This shaft carries the moving face of a 0 to 25 mm micrometer through a 25.5 mm stroke, turning in a fixed M8 x 0.5 nut, and must screw out rearward for cleaning. Distances run from the measuring face with the gauge closed. A carbide disc, 6.49 mm across, fills the first 3.2 mm; a wiper lip bears at 29.4 to 29.9; a 6.50 mm guide bore runs from 30.7 to 41.4, a 6.55 mm clamp collar from 41.5 to 49.5, and the nut from 108 to 126. At 60.3 a sprung 1.5 mm ball, with 0.5 mm of radial stroke from a nose 3.28 mm off the axis, must turn with the shaft without play. A thimble with a 1 in 5 taper, 7.4 mm at 127, ends at 133.6, where an M4 stem reaching 6 mm inward pulls it tight. The axial load is 10 N, coolant must not pass the wiper, and we need 20,000 a year.

Bearing steel 100Cr6 is turned, threaded and grooved, the disc is brazed on, and the piece is hardened. Shank and thread are then ground in one holding, so they share an axis.

- **Shank:** 6.49 mm, for 0.01 mm of play in the guide. It is thinner than the nut's core of about 7.5 mm, so it passes through when the spindle is withdrawn.
- **Thread:** from 78 to 126.3 mm. It fills the nut when closed and still does at 25.5 mm, with 4.5 mm to spare.
- **Groove:** a 90° V, 0.65 mm deep, in which the ball seats on both flanks and has no play. It runs from 34.3 to 61.3 mm, which is 0.5 mm more than the stroke needs in front and 1 mm more behind. A 3 mm ramp lifts the ball out when the spindle is unscrewed, and ends near 31.3 mm, behind the wiper's lip.
- **Rear end:** the taper stops at 133 mm, 0.6 mm inside the thimble's end, so the stem presses on the thimble and not on the spindle. The M4 thread is 7 mm deep.

CAD program (CadQuery, mm):

```python
"""Spindle. The solid's z = 0 is its joint with the carbide disc, 3.2 mm behind the measuring face; the places named below run from that face."""

import cadquery as cq

STROKE = 25.5
GUIDE_PLAY = 0.01
BORE_D = 6.5
TIP_L = 3.2
SPINDLE_D = BORE_D - GUIDE_PLAY  # the carbide discs are brazed on, ground flush, and lapped as a pair in the frame
SCREW_D = 8
THREAD_X = 78
TAPER_X = 127
SPINDLE_END = 133
TAPER_D, TAPER = 7.4, 1 / 5
KEY_X = 60.3
GROOVE, GROOVE_DEPTH, GROOVE_RAMP = (KEY_X - STROKE - 0.5, KEY_X + 1), 0.65, 3  # the ramp lifts the ball as the spindle is screwed out
GROOVE_ROOT = SPINDLE_D / 2 - GROOVE_DEPTH
STEM_THREAD = 4
STEM_PITCH = 0.7
STEM_THREAD_L = 6


def step(d, start, end, first=0, last=0):
    """One diameter from start to end, with a chamfer at its first and last edge."""
    return [(d - 2 * first, start)] * bool(first) + [(d, start + first), (d, end - last)] + [(d - 2 * last, end)] * bool(last)


def tapped(d, pitch, mouth, depth):
    """A blind tapped hole that runs down from mouth, and the drilled hole under it."""
    end = mouth - depth - 2 * pitch
    return [(0, end - 0.3 * (d - pitch)), *step(d - pitch, end, mouth - depth), *step(d, mouth - depth, mouth)]


def taper_d(x):
    return TAPER_D - (x - TAPER_X) * TAPER


def shifted(outline, origin):
    return [(d, z - origin) for d, z in outline]


SPINDLE = shifted([*step(SPINDLE_D, TIP_L, THREAD_X - 0.8), *step(SCREW_D, THREAD_X, TAPER_X - 0.7), (TAPER_D, TAPER_X - 0.4), (TAPER_D, TAPER_X), (taper_d(SPINDLE_END), SPINDLE_END)], TIP_L)


def half(outline):
    """The half section inside an outline."""
    corners = [(0, outline[0][1]), *outline, (0, outline[-1][1])]
    return cq.Workplane("XZ").polyline([(d / 2, z) for d, z in dict.fromkeys(corners)]).close()


def turned(outside, inside):
    """A round piece; inside is an outline."""
    bore = half(inside).revolve(360, (0, 0, 0), (0, 1, 0))
    return half(outside).revolve(360, (0, 0, 0), (0, 1, 0)).cut(bore)


groove = (
    cq.Workplane("YZ", origin=(GROOVE_ROOT + 1, 0, 0))
    .center(0, sum(GROOVE) / 2 - TIP_L)
    .slot2D(GROOVE[1] - GROOVE[0] + 2.02, 2.02, 90)
    .extrude(-1, taper=45)
)

ramp_z = GROOVE[0] - TIP_L
ramp = cq.Solid.extrudeLinear(
    cq.Wire.makePolygon(
        [
            cq.Vector(GROOVE_ROOT + 0.01, 0, ramp_z),
            cq.Vector(GROOVE_ROOT + 1, -1, ramp_z),
            cq.Vector(GROOVE_ROOT + 1, 1, ramp_z),
        ],
        close=True,
    ),
    [],
    cq.Vector(GROOVE_DEPTH, 0, -GROOVE_RAMP).normalized() * (GROOVE_RAMP + 0.5),
)

result = (
    turned(SPINDLE, tapped(STEM_THREAD, STEM_PITCH, SPINDLE_END - TIP_L, STEM_THREAD_L + 1))
    .cut(groove)
    .cut(cq.Workplane(obj=ramp))
)
```
